Two side plates of a small robot pedestal stand 50 mm apart, and this wall ties them together and closes the front. Each plate is 6 mm thick and brings three M3 x 12 countersunk screws, at 0, 58 and 116 mm down the wall from the top screw. Each also has seats for two 3 mm dowels, 8 mm long, at 10 and 106 mm: the upper a round hole, the lower a slot 3.5 mm long that runs down the wall. All lie on one line 3 mm behind the wall's outer face. The base plate is 13.4 mm past the lowest screw. The wall keeps the plates parallel under a nodding arm with 11 N m peak torque. Ten a year, used indoors.

Everything this wall does happens at its two long edges, so flat bar is enough. I saw it slightly oversize from 6 mm 6061 and mill it to 50 x 139 mm, with the long edges parallel within 0.05 mm and square to the faces, because the side plates seat on them. The 6 mm thickness puts the screw line in the middle of the edge. It ends 13 mm past the lowest screw, just clear of the base.

The screws pass 6 mm of side plate and enter by 6 mm, two diameters of thread in aluminium. The threads are 9 mm deep, with the tap drill's hole beyond.

The dowels are pressed into this part, 5 mm deep in 6 mm holes, and stand 3 mm proud. They place the side plates while the screws clamp. All edge holes are drilled in a jig, so both sides match, and the dowel holes are then reamed to 2.98 mm for the press fit. Tumbling breaks the edges before black anodising, for which the dowel holes are plugged.

The model, in CadQuery:

```python
"""Front wall. Y runs down from its upper end, 10 mm above the top screw; the outer face is at z = 0."""

import cadquery as cq

PITCH_OF = {1.6: 0.35, 2: 0.4, 2.5: 0.45, 3: 0.5, 4: 0.7, 5: 0.8}
TIGHT = 0.02
PLATE = 6
DOWEL_D, DOWEL_L, DOWEL_IN = 3, 8, 3
TAP_DEPTH = {2.5: 6, 3: 9, 4: 11}
CHEEK_INSIDE = 25
FRONT_L = 139
FRONT_ROWS = (10, 68, 126)
FRONT_DOWELS = (20, 116)


def drill(body, rows, d, depth):
    """The same holes in the faces at -x and +x."""
    for s in (-1, 1):
        holes = (
            cq.Workplane("YZ", origin=(s * CHEEK_INSIDE, 0, -PLATE / 2))
            .pushPoints([(y, 0) for y in rows])
            .circle(d / 2)
            .extrude(-s * depth)
        )
        body = body.cut(holes)
    return body


def core_depth(d, depth):
    return depth + 3 * PITCH_OF[d]


def tap(body, rows, d, depth):
    """Blind threads, each with its tap drill's hole below it."""
    body = drill(body, rows, d, depth)
    return drill(body, rows, d - PITCH_OF[d], core_depth(d, depth))


def dowel_seats(body, rows):
    return drill(body, rows, DOWEL_D - TIGHT, DOWEL_L - DOWEL_IN + 1)


part = cq.Workplane("XY").box(2 * CHEEK_INSIDE, FRONT_L, PLATE, centered=(True, False, False))
part = part.translate((0, 0, -PLATE))
part = tap(part, FRONT_ROWS, 3, TAP_DEPTH[3])
part = dowel_seats(part, FRONT_DOWELS)

result = part
```
